We need the upper mount for a small spring-damper in a delivery robot's suspension. It hangs under a 2 mm deck and holds the damper's eye on a crosswise pin.

Measured from the pin's axis, the deck's underside is 17 mm above. The deck has two 4.5 mm holes, 14 mm ahead of and behind the axis, on the damper's centreline. The eye is 29.4 mm wide and 13 mm across. The bought pin is 6 mm in diameter and its clip sits just beyond a 36 mm grip.

The spring pushes up with 72 N all the time. When a wheel meets a sill, the damper (4 N s/mm, at about 100 mm/s) adds 400 N, and on the rebound it pulls down with as much. The eye turns a few degrees. Build rate: 6,000 brackets a year.

The pin's grip fixes the outside width at 36 mm and the eye needs 29.4 mm inside. Two 3 mm ears leave 30 mm, so 0.3 mm of play on each side. A U folded from 3 mm S235 sheet fits exactly, with a single blank and two bends.

The upward push presses the back flat against the deck. Only the rebound loads the screws: 200 N on each ear, 16.5 mm from the screw line, gives 3,300 N mm. The section through both holes has 50 mm³, so the stress is 66 MPa.

The bracket is 44 mm long, which leaves 5 mm of metal beyond each 5.4 mm hole. Clinched M4 nuts fill these holes, so the screws go in from above and nobody has to hold a nut beside the damper. Both ears are reamed in line to 6.1 mm for the pin. Their corners are rounded, and the part is zinc-plated.

CAD program (OpenSCAD, mm):

```openscad
// Damper bracket, drawn upside down: the pin's axis runs along x through the origin, and the face that meets the deck is at z = -17.

$fn = 96;

CLINCH_SHANK = 5.4;  // self-clinching M4 nuts
PLATE_T = 3;
DECK_TOP = 196;
DECK_T = 2;
PIVOT_Z = 62;
ROCKER_B = 36;
DAMPER_L = 115;
DAMPER_PIN = 6;
SCREW_Y = 14;

height = DECK_TOP - DECK_T - PIVOT_Z - DAMPER_L;
eps = 1;

// A rectangle from (u0, v0) to (u1, v1) with rounded corners.
module oblong(u0, u1, v0, v1, radius) {
    offset(r = radius) offset(delta = -radius)
        translate([u0, v0]) square([u1 - u0, v1 - v0]);
}

// Sheet of thickness t, bent into a U that is open at the top.
module folded(width, t, length, height) {
    rotate([90, 0, 0])
        linear_extrude(length, center = true)
            difference() {
                oblong(-width / 2, width / 2, -height, 40, 2 * t);
                oblong(t - width / 2, width / 2 - t, t - height, 60, t);
            }
}

// A bent fork whose pin lies along x at the origin, its back a height below.
module clevis(width, t, length, height, pin, radius) {
    difference() {
        intersection() {
            folded(width, t, length + 2 * eps, height);
            rotate([90, 0, 90])
                linear_extrude(2 * width, center = true)
                    oblong(-length / 2, length / 2, -100, 1.3 * pin + 1, radius);
        }
        rotate([0, 90, 0]) cylinder(d = pin, h = 2 * width, center = true);
    }
}

difference() {
    clevis(ROCKER_B, PLATE_T, 44, height, DAMPER_PIN + 0.1, 10);
    for (s = [1, -1])
        translate([0, s * SCREW_Y, -height - eps])
            cylinder(d = CLINCH_SHANK, h = PLATE_T + 2 * eps);
}
```
